Wire wound round the teeth of a servo motor's stator must not touch the iron where it turns over the ends. One piece covers each end of the core, 1,000 a year in all. Heights are from the core's end face.

- Core: eighteen teeth, 6 wide, between slots that run from radius 29.2 to 41.2, with 2.2 mouths; bore 56.
- Winding: 56 turns of 0.56 wire on each tooth, built to 8 mm high; at least 4 mm from copper to iron over the surface (400 V).
- Slot liners: 0.25 aramid paper round the inside of each slot, open at the mouth; they stand 4 out of the core at each end, between the wire and this piece.
- A winding needle passes through every slot mouth.
- The turns must stay out of the bore, where a 55 mm rotor slides through, and each coil's wire ends need something to be tied to.
- Free room: 10.9 high, 88 across.
- 130 °C in continuous use, and varnishing.

Eighteen identical saddles joined in one ring call for moulding, and a tool this small pays. PPS with 40 % glass stands the heat and flows into thin walls.

Each tooth gets a crown 5.2 high. Its upper edges are rounded by 1.2, so the wire bends gently. Below that its sides are straight for 5.2 − 1.2 = 4, as far as the liners stand out, so the way from the wire over a liner's edge and down the crown's side to the iron is 4 mm. The crown is cored from below to walls of 1.2, which avoids sinks.

An outer wall and an inner wall, both 10 high, keep the 8 mm winding in place. The inner one has a bore of 56.4, just behind the core's. It is slit by 2.2 at every slot mouth for the needle. Above 8.2 the slits widen to 7, which leaves a post about 3 wide on each tooth for tying the wire ends. Inner and outer walls have 0.6° of draft, to leave the mould.

The model, in build123d:

```python
"""End insulator. Moulded end cap; z = 0 lies on the stack, and a slot points along +x."""

import math
from build123d import *

LEAD_IN = 0.5  # each crown runs this far into the inner and outer walls
SLOTS, TOOTH_W, SLOT_MOUTH = 18, 6, 2.2
SLOT_TOP = 29.2
SLOT_FLOOR = 41.2
SLOT_PITCH = 360 / SLOTS
CREEPAGE = 4  # coil to iron for 400 V, IEC 60664-1: the liners overhang the stack by this
CROWN_R = 1.2  # the wire bends round this on each end insulator
CROWN_H = CREEPAGE + CROWN_R
INSULATOR_D, INSULATOR_WALL_BORE, INSULATOR_BORE, INSULATOR_H = 85.4, 82.9, 56.4, 10
INSULATOR_WALL, DRAFT, ROOT_R = 1.2, 0.6, 0.3
SHOE_H, POST_GAP = 8.2, 7  # the inner wall of each tooth ends in a post for the wire's ends


def chamfered(corners):
    """Points (radius, z) of a turned outline from corners (diameter, z) or (diameter, z, chamfer)."""
    spots = [Vector(corner[0] / 2, corner[1]) for corner in corners]
    points = []
    for k, (spot, corner) in enumerate(zip(spots, corners)):
        if len(corner) == 3:
            points += [spot + (other - spot).normalized() * corner[2] for other in (spots[k - 1], spots[(k + 1) % len(spots)])]
        else:
            points.append(spot)
    return [(point.X, point.Y) for point in points]


def half_section(corners):
    """The face that a turned piece is revolved from."""
    return Face(Wire.make_polygon([(r, 0, z) for r, z in chamfered(corners)]))


lean = math.tan(math.radians(DRAFT))
with BuildPart() as insulator:
    # Inner walls, which keep the turns out of the bore
    with BuildSketch():
        RegularPolygon(SLOT_TOP, SLOTS, major_radius=False, rotation=SLOT_PITCH / 2)
        Circle(INSULATOR_BORE / 2, mode=Mode.SUBTRACT)
        with PolarLocations(SLOT_TOP, SLOTS):
            Rectangle(POST_GAP, SLOT_MOUTH, mode=Mode.SUBTRACT)
    extrude(amount=INSULATOR_H, taper=DRAFT)
    with BuildSketch(Plane.XY.offset(SHOE_H)):
        with PolarLocations(SLOT_TOP, SLOTS):
            Rectangle(POST_GAP, POST_GAP)
    extrude(amount=INSULATOR_H - SHOE_H, mode=Mode.SUBTRACT)
    # Outer wall
    revolve(half_section([
        (INSULATOR_WALL_BORE, 0), (INSULATOR_D, 0),
        (INSULATOR_D - 2 * lean * INSULATOR_H, INSULATOR_H), (INSULATOR_WALL_BORE + 2 * lean * INSULATOR_H, INSULATOR_H),
    ]), Axis.Z)
    # A rounded crown on each tooth, cored out from the stack's side
    with BuildPart(mode=Mode.PRIVATE) as crown:
        with BuildSketch(Plane.YZ.offset(SLOT_TOP - LEAD_IN)) as arch:
            Trapezoid(TOOTH_W, CROWN_H, 90 - DRAFT, align=(Align.CENTER, Align.MIN))
            fillet(arch.vertices().group_by(Axis.Y)[-1], CROWN_R)
        extrude(amount=INSULATOR_WALL_BORE / 2 - SLOT_TOP + 2 * LEAD_IN)
        with BuildSketch():
            with Locations(((SLOT_TOP + SLOT_FLOOR) / 2, 0)):
                SlotOverall(SLOT_FLOOR - SLOT_TOP - INSULATOR_WALL, TOOTH_W - 2 * INSULATOR_WALL)
        extrude(amount=CROWN_H - INSULATOR_WALL, taper=2 * DRAFT, mode=Mode.SUBTRACT)
        fillet(crown.edges(Select.LAST).group_by(Axis.Z)[-1], 2 * ROOT_R)
    with PolarLocations(0, SLOTS, SLOT_PITCH / 2):
        add(crown.part)
    fillet(insulator.edges(Select.NEW).filter_by_position(Axis.Z, ROOT_R, CROWN_H + ROOT_R), ROOT_R)

result = insulator.part
```
